On top of a transfer switch's shaft sits the piece that receives the removable hand crank, shows by its direction which supply is connected, and turns the flag drum; 10,000 a year, indoors. With the shaft's axis and the housing roof as datum, the shaft is a hexagon of 8 that ends at z = 8.5, with a corner toward the pointer and a 3 mm cross pin at z = 3.5, square to the pointer; the drum's floor, bored 18.6, lies at z = 6.5 to 8.5, and above it are two driving ribs 8.8 apart on the pointer's side and a clear bore of 31. The crank rests at z = 22.5 and reaches down 11.5 with a 10.5 square, whose key is 3 wide and reaches 8.3 from the axis toward the pointer; a sprung 2.5 ball at z = 14.5, 90 degrees clockwise of the key, must hold it down, and the hand gives up to 15 N m.

Hexagon, keyed square and pointer all lie along one axis, so the piece is pressed from powder and sintered. Only the cross hole and the ball's seat are drilled.

- **Square:** 10.7 and 12 deep, which leaves 0.1 a side. It has no draft, since sloping faces would let 15 N m lift the crank out.
- **Keyway:** 3.4 wide, on one side only, so the crank enters one way round. A tapered recess 3 deep leads the key in.
- **Nose:** 8.6 wide, reaching 14.3. It houses the keyway, points to the connected supply, and fits between the drum's ribs.
- **Body:** 18.5 across, which leaves 2.1 of wall at the square's corners. A 1.9 floor parts the square from the shaft's hexagon.
- **Ball seat:** a 2 mm hole, 0.1 lower than the ball, so the ball keeps pulling the crank down.

The part in CadQuery (millimetres):

```python
"""Handle socket. Takes the square of the emergency handle; its nose points along -x, to the connected supply. The housing roof lies at z = SHELL_H, so heights here are 30.5 more than those measured from the roof."""

from math import cos, hypot, radians
import cadquery as cq

WALL = 2
CORNER_R = 0.8
ROOT_R = 0.5
PLAY = 0.1
SNUG = 0.05
HEX_PLAY = 0.06
SHELL_H = 30.5
SOCKET_D, SOCKET_TOP, SOCKET_SQUARE = 18.5, 53, 10.7
SOCKET_NOSE, SOCKET_RECESS = (14.3, 8.6), (12, 4.5)
SOCKET_KEY, SOCKET_RECESS_DEEP, PUNCH_DRAFT = (8.7, 3.4), 3, 8
SOCKET_PIN_Z, SHAFT_TOP = 34, 39
SQUARE_R = 1
BALL_Z, BALL_SEAT, BALL_PULL = -8, 2, 0.1  # a sprung ball in the square holds the handle down with about 8 N; its seat lies a little deeper
SHAFT_AF = 8
SPRING_PIN_D = 3

BALL_SEAT_Z = SOCKET_TOP + BALL_Z - BALL_PULL


def keyway(z, reach, width):
    """Draws a slot from the shaft toward -x."""
    return cq.Workplane("XY", origin=(-reach / 2, 0, z)).slot2D(reach, width)


def keyed_square(side, reach, width):
    """Its key lets the handle on one way round."""
    bottom = SHAFT_TOP + WALL
    depth = SOCKET_TOP - bottom
    return (
        cq.Workplane("XY", origin=(0, 0, bottom))
        .rect(side, side)
        .extrude(depth)
        .edges("|Z")
        .fillet(SQUARE_R)
        .union(keyway(bottom, reach, width).extrude(depth))
        .edges("|Z")
        .filter(lambda e: abs(e.Center().x + side / 2) < 0.01 and abs(e.Center().y) < width)
        .fillet(ROOT_R)
    )


def handle_socket_compact():
    """The square has no draft, so that the handle's torque does not lift it out."""
    hub = (
        cq.Workplane("XY", origin=(0, 0, SHAFT_TOP))
        .circle(SOCKET_D / 2)
        .extrude(SOCKET_TOP - SHAFT_TOP)
        .union(keyway(SHAFT_TOP, *SOCKET_NOSE).extrude(SOCKET_TOP - SHAFT_TOP))
        .edges("|Z")
        .filter(lambda e: e.Center().x < 0 and hypot(e.Center().x, e.Center().y) < SOCKET_D / 2 + SNUG)
        .fillet(CORNER_R)
    )
    barrel = (
        cq.Workplane("XY", origin=(0, 0, SHELL_H + PLAY))
        .circle(SOCKET_D / 2)
        .extrude(SHAFT_TOP - SHELL_H - PLAY)
    )
    hexagon = (
        cq.Workplane("XY", origin=(0, 0, SHELL_H))
        .polygon(6, (SHAFT_AF + HEX_PLAY) / cos(radians(30)))
        .extrude(SHAFT_TOP + PLAY - SHELL_H)
    )
    return hub.union(barrel).cut(keyed_square(SOCKET_SQUARE, *SOCKET_KEY)).cut(hexagon)


def socket_recess():
    """The top punch presses it into the nose; it leads the handle's key in."""
    return keyway(SOCKET_TOP, *SOCKET_RECESS).extrude(-SOCKET_RECESS_DEEP, taper=PUNCH_DRAFT)


pin_hole = (
    cq.Workplane("XZ", origin=(0, 0, SOCKET_PIN_Z))
    .circle(SPRING_PIN_D / 2)
    .extrude(SOCKET_D, both=True)
)
ball_seat = (
    cq.Workplane("XZ", origin=(0, 0, BALL_SEAT_Z))
    .circle(BALL_SEAT / 2)
    .extrude(-SOCKET_D)
)

result = handle_socket_compact().cut(socket_recess()).cut(pin_hole).cut(ball_seat)
```
